Pairs of small gas pistons push bars with probes or contacts towards a cartridge. One piston design serves three bars. Distances in mm from the cylinder's closed end.

- Bore 12, to 25.7; then a guide hole of 8, to 32. In some cylinders the first 2 are widened to 13.5 and the gas enters there.
- The bar's back lies at 32 at rest, with an 8 mm seat 2 deep. An M3 screw through the bar reaches back to 26.8.
- Strokes are 4, 6 and 9. The first two end when the bar lands; the piston itself must end the 9.
- The return spring is 11.2 outside and 9.6 inside, and bears on the bore's end at 25.7. It should be 17.7 long at rest.
- Seal: O-ring 9 x 1.5.
- Nitrogen at 2.76 bar gives 31 N. The spring gives 14 N at full stroke.
- One bar carries 20 kV, so the piston must insulate.
- 1,800 a year.

Acetal insulates, slides well and turns cleanly. The whole piston comes from bar in one set-up.

The head is 11.9 mm across and ends at 8 mm, which leaves the spring its 17.7 mm. A groove of 9.4 mm diameter squeezes the O-ring by 13%. It sits at 5 mm, so the seal never meets the widened mouth. An 8 mm nub, 2 mm high, keeps the head off the closed end and lets gas reach it.

A 9.3 mm collar inside the spring is 8.7 mm long. It meets the bore's end after 9 mm, and so never disturbs the shorter strokes. At its foot the rod is undercut to 7.5 mm, which leaves the collar a flat stop face. That face bears at most 31 - 14 = 17 N.

The 7.92 mm rod runs in the guide hole and ends at 34 mm, 2 mm deep in the bar's seat. Its M3 thread is 8.5 mm deep, enough for the screw's 7.2 mm.

CAD program (CadQuery, mm):

```python
"""Bar piston."""

import cadquery as cq

CART_T = 10
SLOT_PLAY = 0.3
SLOT_Y = CART_T + SLOT_PLAY
FRONT_Y, POCKET_Y, BLOCK_Y = SLOT_Y + 20, 24, 56
ROD_D = 8
HEAD_L = 8
CONTACT_STROKE = 9
SPRING_L = BLOCK_Y - HEAD_L - FRONT_Y
PISTON_D, PISTON_ROD_D, SEAL_GROOVE, SEAL_AT, NUB_L = 11.9, 7.92, (9.4, 2.1), 5, 2  # for a greased O-ring 9 x 1.5, squeezed 13%
SPIGOT = 2  # the bars' pistons stand this deep in reamed seats
COLLAR_D = 9.3
BAR_PISTON_L = BLOCK_Y - POCKET_Y + SPIGOT


def pm(half, middle=0):
    return middle - half, middle + half


def piston_profile(length, nose=0.4, collar=0):
    """(r, z) from the rear nub to the nose, which has a chamfer or cone. A collar of that length stands ahead of the head, inside the spring."""
    head, rod, root, (low, high) = PISTON_D / 2, PISTON_ROD_D / 2, SEAL_GROOVE[0] / 2, pm(SEAL_GROOVE[1] / 2, SEAL_AT)
    return [(0, 0), (ROD_D / 2, 0), (ROD_D / 2, NUB_L), (head, NUB_L), (head, low), (root, low), (root, high), (head, high), (head, HEAD_L - 0.4),
            (head - 0.4, HEAD_L), *([(COLLAR_D / 2, HEAD_L), (COLLAR_D / 2, HEAD_L + collar)] if collar else []), (rod, HEAD_L + collar),
            (rod, length - nose), (rod - nose, length), (0, length)]


COLLAR_L, COLLAR_RELIEF = SPRING_L - CONTACT_STROKE, (7.5, 2)  # the relief leaves the collar a flat face

relief = (
    cq.Workplane("XY", origin=(0, 0, HEAD_L + COLLAR_L))
    .circle(ROD_D / 2)
    .circle(COLLAR_RELIEF[0] / 2)
    .extrude(COLLAR_RELIEF[1])
)

piston = (
    cq.Workplane("XZ")
    .polyline(piston_profile(BAR_PISTON_L, collar=COLLAR_L))
    .close()
    .revolve(360, (0, 0, 0), (0, 1, 0))
    .cut(relief)
    .faces(">Z")
    .workplane(origin=(0, 0, BAR_PISTON_L))
    .hole(3, 8.5)
    .faces(">Z")
    .workplane(origin=(0, 0, BAR_PISTON_L))
    .hole(2.5, 10)
)

result = piston
```
